Each driven wheel of our vehicle turns a rotary encoder through a small toothed belt. Please design what carries the encoder.

Datum is the wheel's axle. The belt puts the encoder's shaft 75.6 mm ahead of it, at the same height, and needs 2 mm of adjustment either way for tension. The encoder is 38 mm across, with a 20 mm pilot 5 mm high and three M3 threads, 7 mm deep, on a 30 mm circle. One of these points straight ahead.

You mount on the inner face of a steel plate that ends 52 mm ahead of the axle. It has two M4 threads, 39 mm ahead and 20 mm above and below. The shaft points outward, past the plate's edge. Keep clear of the axle's washer, 30 mm across.

Belt forces are small, but the shaft must stay square. Expect dust and some spray from the tyre. 40 a year.

One flat plate does the job. The encoder hangs ahead of the mounting plate's edge, so its pulley can reach the belt without a cut-out there.

I use 4.76 mm steel, laser cut and zinc plated against the spray. The thickness keeps the shaft square under belt pull and takes in all but 0.24 mm of the 5 mm pilot. An M3 × 10 screw then has about 5 mm of thread in the encoder.

A 20.3 mm bore centres the pilot, and three 3.4 mm holes take the screws. For tension, the two M4 holes become slots, 9.5 mm long and 4.5 wide, pointing along the belt. They give 2.5 mm each way.

The outline is a rounded triangle: 22 mm radius round the encoder, 3 mm more than its body, and 10 mm round each slot. Its rear edge is 29 mm from the axle, clear of the washer even with the belt slackest.

CAD program (FreeCAD, mm):

```python
"""Encoder holder."""

import math
import FreeCAD as App
import Part
from FreeCAD import Vector

SIDES = (1, -1)
CLEAR = {3: 3.4, 4: 4.5}  # clearance holes
PLATE = 4.76
BELT_C = 75.6
ENCODER_PCD = 30
HOLDER_SCREWS = [(39, s * 20) for s in SIDES]


def polar(radius, degrees):
    return radius * math.cos(math.radians(degrees)), radius * math.sin(math.radians(degrees))


def tangents(circles):
    """For each circle of an anticlockwise chain: where the outline arrives, the middle of its arc, and where it leaves."""
    ways = [math.atan2(b[1] - a[1], b[0] - a[0]) - math.asin((b[2] - a[2]) / math.dist(a[:2], b[:2])) for a, b in zip(circles, circles[1:] + circles[:1])]
    arcs = []
    for (u, v, r), come, go in zip(circles, ways[-1:] + ways, ways):
        turn = (go - come) % math.tau
        arcs.append([Vector(u + r * math.sin(come + turn * t), v - r * math.cos(come + turn * t), 0) for t in (0, 0.5, 1)])
    return arcs


def chain(circles):
    """The face inside a chain of circles."""
    arcs, edges = tangents(circles), []
    for arc, following in zip(arcs, arcs[1:] + arcs[:1]):
        edges += [Part.Arc(*arc).toShape(), Part.makeLine(arc[2], following[0])]
    return Part.Face(Part.Wire(edges))


ENCODER_SCREWS = [(BELT_C + x, y) for x, y in (polar(ENCODER_PCD / 2, a) for a in (0, 120, 240))]

up = Vector(0, 0, PLATE)
holder = chain([(*HOLDER_SCREWS[1], 10), (BELT_C, 0, 22), (*HOLDER_SCREWS[0], 10)]).extrude(up)

cuts = []
for spots, d in (([(BELT_C, 0)], 20.3), (ENCODER_SCREWS, CLEAR[3])):
    for x, y in spots:
        cuts.append(Part.makeCylinder(d / 2, PLATE, Vector(x, y, 0)))
for x, y in HOLDER_SCREWS:  # slots to tension the belt
    cuts.append(chain([(x - 5 / 2, y, CLEAR[4] / 2), (x + 5 / 2, y, CLEAR[4] / 2)]).extrude(up))

result = holder.cut(cuts)
Part.show(result)
```
